- Job: front end of a servo motor; bolts it to the machine and carries the front bearing. Datum: flange face on the shaft axis, z into the motor, mm.
- Machine: 100 square flange, 95 j6 pilot to z = -3, four M8 screws on a 115 circle at 45°.
- Bearing 47 outside, z = 8 to 22. A 27 shaft passes behind it.
- Retainer, 69.9 across, seats at z = 7; eight M5 screws on a 58 circle reach z = 18 and clamp the bearing with up to 12 kN.
- Housing: face at z = 23, bore 88; four M5 bolts at (±43, ±26) reach z = 14; pressed 3 mm dowel at (22, -44) reaches z = 17.
- Stator resin starts at z = 25.5 inside 82.5 diameter, at z = 29.5 outside it.
- Loads: 628 N radial at the bearing, 180 N axial, 8.5 N m.
- Dust and splashes must stay out at the housing joint.
- 1,500 a year.

The bearing must run true to both the machine's pilot and the housing's bore. I mill a block of 6061 plate square and turn it from both sides. Pilot and bearing seat both open to the front, so they can be cut in one clamping.

The bearing rests on a shoulder 3 mm thick with a 41 mm bore. At 12 kN its root shears at 12,000 / (π × 47 × 3) = 27 MPa. A 70 mm recess takes the retainer.

At the back a spigot of 87.97 mm centres the housing, and a groove in it holds an O-ring of 1.5 mm cord. The spigot is hollow, 83 mm inside, to stay clear of the resin.

Eight pockets from behind take out about 70 g. The ribs between them hold the M5 threads, with 2 mm of metal left beside each hole, and a 3 mm skin remains under the recess.

The part in FreeCAD (millimetres):

```python
"""Front shield. Origin: the middle of the flange face."""

import math
import FreeCAD as App
import Part
from FreeCAD import Vector

EDGE = 0.5  # broken edges and lead-ins
SPIGOT_PLAY = 0.03
SEAT_PLAY = 0.01  # H6 on the bearing's outer ring
PITCH = {2.5: 0.45, 3: 0.5, 4: 0.7, 5: 0.8, 6: 1}
GROOVE_W = 2.1
GROOVE_DEEP = 1.15
SIDE, CORNER_R = 100, 5
FLANGE_T = 23
PILOT_D, PILOT_H = 95, 3  # B5 flange FF115, DIN EN 50347, pilot j6
MOUNT_PCD, MOUNT_D = 115, 9
RIVET_D, RIVET_DEEP, RIVET_UP, RIVET_YS = 2, 4, 18, (5, 102)  # for a riveted rating plate
BORE_D = 88
SPIGOT_ID = 83
FRONT_SPIGOT = 6
TIE_M = 5
TIE_X = 43
TIE_UP = 26
TIE_THREAD = 10.5
COVER_X = 22
COVER_UP = 44
DOWEL_D = 3
DOWEL_IN = 6
DOWEL_GRIP = 0.03
DOWEL_AT = (COVER_X, -COVER_UP)
FRONT_BEARING = (20, 47, 14)
FRONT_BEARING_Y = 8
FRONT_SHOULDER_Y = FRONT_BEARING_Y + FRONT_BEARING[2]
RECESS_D, RECESS_Y = 70, 7
SHOULDER_D, SHIELD_IN_Y = 41, 25
POCKET_R, POCKET_W, POCKET_Y, POCKET_ARC, POCKETS = 35, 12, 10, 14, 8  # between the shield's ribs
RETAINER_M = 5
RETAINER_PCD = 58
RETAINER_SCREWS = 8
RETAINER_THREAD = 12.2

X = Vector(1, 0, 0)
Z = Vector(0, 0, 1)


def corners(x, y):
    return [(x, y), (-x, y), (-x, -y), (x, -y)]


TIES = corners(TIE_X, TIE_UP)


def broken(profile):
    """A turned outline of (diameter, z) corners; a third number chamfers that corner."""
    points = []
    for n, (d, z, *size) in enumerate(profile):
        if not size:
            points.append((d, z))
            continue
        for other in (profile[n - 1], profile[(n + 1) % len(profile)]):
            share = size[0] / math.hypot((other[0] - d) / 2, other[1] - z)
            points.append((d + (other[0] - d) * share, z + (other[1] - z) * share))
    return points


def turned(profile):
    """The outline revolved about Z."""
    points = [Vector(d / 2, 0, z) for d, z in broken(profile)]
    return Part.Face(Part.makePolygon(points + points[:1])).revolve(Vector(), Z, 360)


def seal_groove(d, z):
    """An O-ring groove in a spigot that fits a bore d; z is its middle."""
    root, a, b = d - 2 * GROOVE_DEEP, z - GROOVE_W / 2, z + GROOVE_W / 2
    return turned([(root, a), (d, a), (d, b), (root, b)])


def polar(r, angle, z=0):
    return Vector(r * math.cos(math.radians(angle)), r * math.sin(math.radians(angle)), z)


def drilled_depth(m, thread):
    return thread + 2 * PITCH[m]


def tapped(m, thread, start, direction):
    """A blind tapped hole."""
    hole = Part.makeCylinder(m / 2, thread, start, direction)
    return hole.fuse(Part.makeCylinder((m - PITCH[m]) / 2, drilled_depth(m, thread), start, direction))


def pocket(middle):
    """A curved slot around Z, with its middle at the given angle."""
    a = POCKET_ARC / 2
    inner, outer = POCKET_R - POCKET_W / 2, POCKET_R + POCKET_W / 2
    tip = polar(POCKET_R, a, POCKET_Y) + polar(POCKET_W / 2, a + 90)
    low_tip = Vector(tip.x, -tip.y, tip.z)
    arcs = [
        Part.Arc(polar(outer, -a, POCKET_Y), polar(outer, 0, POCKET_Y), polar(outer, a, POCKET_Y)),
        Part.Arc(polar(outer, a, POCKET_Y), tip, polar(inner, a, POCKET_Y)),
        Part.Arc(polar(inner, a, POCKET_Y), polar(inner, 0, POCKET_Y), polar(inner, -a, POCKET_Y)),
        Part.Arc(polar(inner, -a, POCKET_Y), low_tip, polar(outer, -a, POCKET_Y)),
    ]
    slot = Part.Face(Part.Wire([arc.toShape() for arc in arcs]))
    solid = slot.extrude(Vector(0, 0, SHIELD_IN_Y - POCKET_Y))
    solid.rotate(Vector(), Z, middle)
    return solid


FRONT_PILOT = [(RECESS_D, 0), (RECESS_D, -PILOT_H), (PILOT_D, -PILOT_H, EDGE), (PILOT_D, 0)]
SPIGOT_END_Y = FLANGE_T + FRONT_SPIGOT
FRONT_BACK = [(0, FLANGE_T), (0, SHIELD_IN_Y), (SPIGOT_ID, SHIELD_IN_Y), (SPIGOT_ID, SPIGOT_END_Y), (BORE_D - SPIGOT_PLAY, SPIGOT_END_Y, EDGE), (BORE_D - SPIGOT_PLAY, FLANGE_T)]
FRONT_BORE = [(RECESS_D + 2 * EDGE, -PILOT_H), (RECESS_D, EDGE - PILOT_H), (RECESS_D, RECESS_Y),
              (FRONT_BEARING[1] + SEAT_PLAY, RECESS_Y, EDGE), (FRONT_BEARING[1] + SEAT_PLAY, FRONT_SHOULDER_Y),
              (SHOULDER_D, FRONT_SHOULDER_Y), (SHOULDER_D, SHIELD_IN_Y)]
FRONT_SEAL_Y = FLANGE_T + FRONT_SPIGOT / 2

shield = Part.makeBox(SIDE, SIDE, FLANGE_T, Vector(-SIDE / 2, -SIDE / 2, 0))
upright = [e for e in shield.Edges if abs(e.CenterOfMass.z - FLANGE_T / 2) < 1e-6]
shield = shield.makeFillet(CORNER_R, upright)
shield = shield.cut([Part.makeCylinder(MOUNT_D / 2, FLANGE_T, polar(MOUNT_PCD / 2, 45 + 90 * n)) for n in range(4)])
shield = shield.makeChamfer(EDGE, [e for e in shield.Edges if abs(e.CenterOfMass.z) < 1e-6])
shield = shield.fuse([turned(FRONT_PILOT), turned(FRONT_BACK)]).removeSplitter()
shield = shield.cut(seal_groove(BORE_D, FRONT_SEAL_Y))
shield = shield.cut(turned([(0, -PILOT_H), *FRONT_BORE, (0, SHIELD_IN_Y)]))

# pockets that leave eight ribs
shield = shield.cut([pocket((n + 0.5) * 360 / POCKETS) for n in range(POCKETS)])

holes = [tapped(RETAINER_M, RETAINER_THREAD, polar(RETAINER_PCD / 2, n * 360 / RETAINER_SCREWS, RECESS_Y), Z)
         for n in range(RETAINER_SCREWS)]
holes += [tapped(TIE_M, TIE_THREAD, Vector(*spot, FLANGE_T), -Z) for spot in TIES]
holes.append(Part.makeCylinder((DOWEL_D - DOWEL_GRIP) / 2, DOWEL_IN + 2, Vector(*DOWEL_AT, FLANGE_T), -Z))
holes.append(Part.makeCylinder(RIVET_D / 2, RIVET_DEEP, Vector(-SIDE / 2, RIVET_UP, RIVET_YS[0]), X))
shield = shield.cut(holes)

result = shield
Part.show(result)
```
